Behind a spool of 406 mm that turns at up to 190 rpm, a guard should keep slack tube and fingers out of the gap to the reel's arm, while the operator can still see the mechanism. From the reel's axis it can be held at the ends of two posts with M6 threads at (21.7, 123.1) and (95.8, −80.4), and at an M5 stay at (−108, −36). A third post at (−80.4, −97.8) has a 24 mm cap that moves 8.2 mm toward +y in the guard's plane, and on the way swings up to 2.3 mm toward −x and back. A fixed hub of 62 mm stands in the middle and stops 5 mm behind the posts' ends. The arm's face is 9 mm behind the posts' ends and must clear guard and screw heads. One per machine, 60 a year, for hosing and knocks.

Seeing through it and surviving knocks both point to polycarbonate. Acrylic is as clear but cracks more easily at screw holes. A flat sheet, 3 mm thick and routed, needs no mould for 60 pieces.

The thickness also fits the room. With 9 mm to the arm, 3 mm of disc and 4.9 mm of washer and button head leave 1.1 mm free.

At 338 mm the disc reaches 44 mm beyond the posts' axes and stays inside the spool's outline, so the spool's rim takes the knocks from outside. The 90 mm hole leaves 14 mm all round the fixed hub, which ends 2 mm behind the disc.

The moving cap gets a slot of 31 × 37 mm, which leaves 2.5 mm at the outer end of its travel and 2.2 mm at the inner one. At the sides there are 3.5 mm, of which the cap's swing takes 2.3 mm, so 1.2 mm stay free. The three screw holes have 0.5 to 0.6 mm of play, because polycarbonate expands more than the aluminium that it is held to.

CAD program (OpenSCAD, mm):

```openscad
// Disc.

$fn = 360;

CLEAR_5 = 5.5;
CLEAR_6 = 6.6;
DISC_D = 338;
DISC_T = 3;
DISC_HOLE = 90;
POST_R = 125;
POST_ANGLES = [80, -40, -130];
SPIDER_SLOT = [[-108, -36], [-105, -50], [-96, -63]];
CAM_THROW = 4;
CAP_D = 24;
POST_OUT = 2;

eps = 0.01;

function polar(radius, angle) = [radius * cos(angle), radius * sin(angle)];

POSTS = [
    polar(POST_R, POST_ANGLES[0]),
    polar(POST_R, POST_ANGLES[1]),
    polar(POST_R, POST_ANGLES[2]) - [0, POST_OUT]
];

// Cuts a plain hole through the disc at each spot.
module holes(d, spots) {
    for (spot = spots)
        translate([spot[0], spot[1], -eps])
            cylinder(d = d, h = DISC_T + 2 * eps);
}

// A slot along y, from its centre distance and width.
module slot(separation, width) {
    hull()
        for (y = [-separation / 2, separation / 2])
            translate([0, y])
                circle(d = width);
}

difference() {
    cylinder(d = DISC_D, h = DISC_T);
    holes(DISC_HOLE, [[0, 0]]);
    holes(CLEAR_6, [POSTS[0], POSTS[1]]);
    holes(CLEAR_5, [SPIDER_SLOT[0]]);
    // the third post's inner cap moves in it
    translate([POSTS[2][0], POSTS[2][1] + CAM_THROW, -eps])
        linear_extrude(DISC_T + 2 * eps)
            slot(2 * CAM_THROW - 2, CAP_D + 7);
}
```
